In a four-pole induction rotor, thirty copper bars carry the current along the iron core. At each end a ring must join them all, so that the current can pass from bar to bar.

- Bars: 2.2 mm round, evenly spaced on a 32.5 mm circle about the shaft axis, to be joined with little resistance. The ring should carry its current at a lower density than the bars carry theirs.
- Shaft: 23.03 mm where the ring sits. The iron core alone grips the shaft; the ring must stay clear of it.
- Room: the finished rotor is pushed through a 36 mm stator bore. Along the shaft, the ring shares 10 mm with a balance ring.
- Speed: 24,000 rpm.
- Quantity: 3,000 a year, two for each motor.

With thirty bars and four poles, the current in the ring is 1 / (2 sin 12°) = 2.4 times that in one bar. A bar has 3.8 mm² of copper, so the ring needs more than 9.1 mm². At 5 mm thick, between 23.5 and 35.6 mm diameter, it has 30 mm², and runs at about a third of the bars' current density.

Copper conducts well and brazes easily to the bars. The holes are 2.25 mm, a narrow gap that draws the braze in, and each joint is 5 mm long, over twice the bar's thickness.

Brazing leaves the copper soft, with a yield near 50 MPa. A thin ring at the rim speed of 44.7 m/s would see 8,960 × 44.7² = 18 MPa, so it holds.

The ring is turned and drilled, and its bore is finished true to the core after brazing. At 23.5 mm it clears the shaft by 0.23 mm a side.

CAD program (build123d, mm):

```python
"""End ring."""

from math import cos, radians, sin
from build123d import *

ROTOR_D = 35.6
ROTOR_BORE = 23
BARS = range(6, 360, 12)
BAR_HOLE = 2.25
BAR_CIRCLE = 32.5
RING_L = 5
END_RING_BORE = ROTOR_BORE + 0.5  # bored true to the core after brazing


def section(*points):
    """Half section through the axis, from (diameter, z) corners."""
    with BuildSketch(Plane.XZ) as sketch:
        Polygon(*[(d / 2, z) for d, z in points], align=None)
    return sketch.sketch


def turned(*rows, mode=Mode.ADD):
    """Revolves rows of (diameter, z) or (diameter, from, to)."""
    points = [(d, z) for d, *places in rows for z in places]
    revolve(section((0, points[0][1]), *points, (0, points[-1][1])), Axis.Z, mode=mode)


def bored(*rows):
    turned(*rows, mode=Mode.SUBTRACT)


def polar(circle, angles):
    return [(circle / 2 * cos(radians(a)), circle / 2 * sin(radians(a))) for a in angles]


def axial(circle, angles, z, way):
    """Mouths of holes on a circle; each plane's z points into the metal."""
    return [Plane((x, y, z), z_dir=(0, 0, way)) for x, y in polar(circle, angles)]


def drilled(mouths, d, depth):
    with Locations(*mouths):
        Cylinder(d / 2, depth, align=(Align.CENTER, Align.CENTER, Align.MIN), mode=Mode.SUBTRACT)


def ring(bore, d, length, edge=0):
    with BuildPart() as p:
        turned((d, 0, length))
        bored((bore, 0, length))
        if edge:
            chamfer(p.edges().filter_by(GeomType.CIRCLE), edge)
    return p.part


with BuildPart() as p:
    add(ring(END_RING_BORE, ROTOR_D, RING_L))
    drilled(axial(BAR_CIRCLE, BARS, 0, 1), BAR_HOLE, RING_L)

result = p.part
```
